A toy's 90 mm wind fan needs a shaft that carries it and drives the first gear.

Levels in mm along the shaft, rising toward the fan:
- Rear bearing: blind hole 3.25, mouth at 5.1, floor at −0.1, narrowing to 3.15 there.
- Front bearing: 5.55 hole, from 8.7 to 18.2, narrowing to 5.36 there.
- Mating gear: 28 teeth, module 1, 20°, shift −0.35, 20 off axis, levels 5.9 to 9.2.
- Fan: its back is at 20.5, its hexagonal socket is 4.3 across flats and 8.5 deep. The socket is straight for 1.5, then narrows at 0.6° a side. A child must be able to push the fan on and pull it off.

Wind gives just 0.38 mN·m and pushes the fan inward with about 0.06 N; very little of that torque may be lost in the bearings. The fan weighs about 7 g, centred near level 29. The kit has silicone oil for both journals. A knock of 10 N can strike across the axis at level 39. Yearly need: 60,000.

Friction comes first. The wind's thrust bears on the tip of the tail, which is only 1 mm across. Even with a friction factor of 0.3 that costs at most 0.06 N × 0.5 mm × 0.3 = 0.009 mN·m. The tip touches the floor before the pinion can reach the bearing's mouth.

The fan's weight costs more. Its 0.07 N at level 29 tips the shaft, which then bears at 18.2 in the front bearing and near 0.6 on the tail. The front takes 0.07 × 28.4 / 17.6 = 0.11 N on a radius of 2.55 mm, the tail 0.04 N on 1.45 mm. Dry, with a factor of 0.3, that is (0.11 × 2.55 + 0.04 × 1.45) × 0.3 = 0.10 mN·m, over a quarter of what the wind gives. Oiled, with about 0.1, it is 0.034 mN·m, or 9%. So both journals must be oiled.

The 20 mm spacing and 28 teeth leave 12 for the pinion, with a shift of +0.35 to match.

The knock sets the thick end. At the root of the hexagon it gives 10 × 18.5 = 185 N·mm, about 23 MPa on 4.24 mm across flats. ABS, which yields near 42, carries that, so the shaft can be one moulding with its pinion. The front journal is 5.3 mm. The knock tips the shaft as the weight does, so the tail takes 10 × 20.8 / 17.6 = 11.8 N near 0.6. At its 3.0 mm root that gives 11.8 N × 4.8 mm / 2.65 mm³ = 21 MPa.

The hexagon has 0.06 mm of play in the fan. Three small crush ribs at its root give the grip.

CAD program (FreeCAD, mm):

```python
"""Fan shaft."""

import math
import FreeCAD as App
import Part
from FreeCAD import Vector

FINE_DRAFT = 0.6
LEAD = 0.3
EASE = 0.06
CRUSH, CRUSH_R, CRUSH_L = 0.2, 0.3, 1.7  # interference over the ribs; a rib's radius and length
LAND = 1.5  # the straight part of a peg or socket
MODULE, PRESSURE, BACKLASH, SHIFT = 1.0, 20.0, 0.25, 0.35
FAN_PINION = 12
PINION_BACK, PINION_FRONT, TAIL_D, TAIL_END, SHAFT_D = 5.4, 8.4, 3.0, 0.0, 5.3
TAIL_TIP = 1.0
HEX = 4.3
HEX_TOP = 28.5
FAN_BACK = 20.5


def lean(height, degrees=FINE_DRAFT):
    return abs(height) * math.tan(math.radians(degrees))


def polar(radius, degrees, level=0):
    return Vector(radius * math.cos(math.radians(degrees)), radius * math.sin(math.radians(degrees)), level)


def turned(*profile, x=0):
    """Cones stacked through (radius, level) corners, from the lowest up."""
    return [Part.makeCone(r0, r1, z1 - z0, Vector(x, 0, z0)) for (r0, z0), (r1, z1) in zip(profile, profile[1:])]


def crush_ribs(d, z0, z1, angles=(0, 90, 180, 270)):
    """Ribs from z0 up toward z1, which a hole of d flattens."""
    end = z0 + min(CRUSH_L, z1 - z0 - LEAD - 0.1)
    ribs = []
    for angle in angles:
        # drawn on -x, so that the seams face the shaft's axis
        for cone in turned((CRUSH_R, z0), (CRUSH_R - lean(end - z0), end - 0.6), (0.15, end), x=CRUSH_R - (d + CRUSH) / 2):
            cone.rotate(Vector(0, 0, 0), Vector(0, 0, 1), angle + 180)
            ribs.append(cone)
    return ribs


def tooth_outline(count, shift, tip, root, thin, level):
    """Involute teeth, the first along x; thin comes off every face."""
    pitch, pressure = MODULE * count / 2, math.radians(PRESSURE)
    base = pitch * math.cos(pressure)
    low, high = pitch + MODULE * (shift - root) - thin, pitch + MODULE * (shift + tip) - thin
    width = MODULE * (math.pi / 2 + 2 * shift * math.tan(pressure))

    def half(radius):
        roll = math.acos(min(base / radius, 1))
        return math.degrees(width / 2 / pitch + math.tan(pressure) - pressure - math.tan(roll) + roll - thin / base)

    def spline(points):
        curve = Part.BSplineCurve()
        curve.interpolate(points)
        return curve.toShape()

    flank = [(r, half(r)) for r in (low + (high - low) * k / 5 for k in range(6))]
    edges = []
    for middle in (360 * k / count for k in range(count)):
        up = [polar(r, middle - a, level) for r, a in flank]
        down = [polar(r, middle + a, level) for r, a in reversed(flank)]
        following = polar(low, middle + 360 / count - flank[0][1], level)
        edges += [spline(up), Part.Arc(up[-1], polar(high, middle, level), down[0]).toShape(), spline(down),
                  Part.Arc(down[-1], polar(low, middle + 180 / count, level), following).toShape()]
    return Part.Wire(edges)


def teeth(count, z0, z1, shift=0.0, tip=1.0, root=1.2, thin=BACKLASH / 4):
    """A toothed body with draft, stoutest at z0."""
    ends = ((thin, z0), (thin + lean(z1 - z0), z1))
    return Part.makeLoft([tooth_outline(count, shift, tip, root, *end) for end in ends], True, True)


def hexagon(flats, level):
    corners = [polar(flats / math.sqrt(3), 60 * k, level) for k in range(6)]
    return Part.makePolygon(corners + corners[:1])


def fan_seat(flats, end):
    land = Part.Face(hexagon(flats, FAN_BACK)).extrude(Vector(0, 0, LAND))
    top_flats = flats - 2 * lean(end - FAN_BACK - LAND)
    drafted = Part.makeLoft([hexagon(flats, FAN_BACK + LAND), hexagon(top_flats, end)], True, True)
    return [land, drafted]


pinion = teeth(FAN_PINION, PINION_FRONT, PINION_BACK, SHIFT, root=1.4)
tail = turned((TAIL_TIP / 2, TAIL_END), (TAIL_D / 2 - lean(PINION_BACK - TAIL_END), TAIL_END + 0.6), (TAIL_D / 2, PINION_BACK))
boss = turned((SHAFT_D / 2, PINION_FRONT), (SHAFT_D / 2 - lean(FAN_BACK - PINION_FRONT), FAN_BACK))
shaft = pinion.multiFuse(tail + boss + fan_seat(HEX - EASE, HEX_TOP)).removeSplitter()
shaft = shaft.makeChamfer(0.4, [e for e in shaft.Edges if e.CenterOfMass.z > HEX_TOP - 0.001])
shaft = shaft.multiFuse(crush_ribs(HEX, FAN_BACK, HEX_TOP, (30, 150, 270))).removeSplitter()

result = shaft
Part.show(result)
```
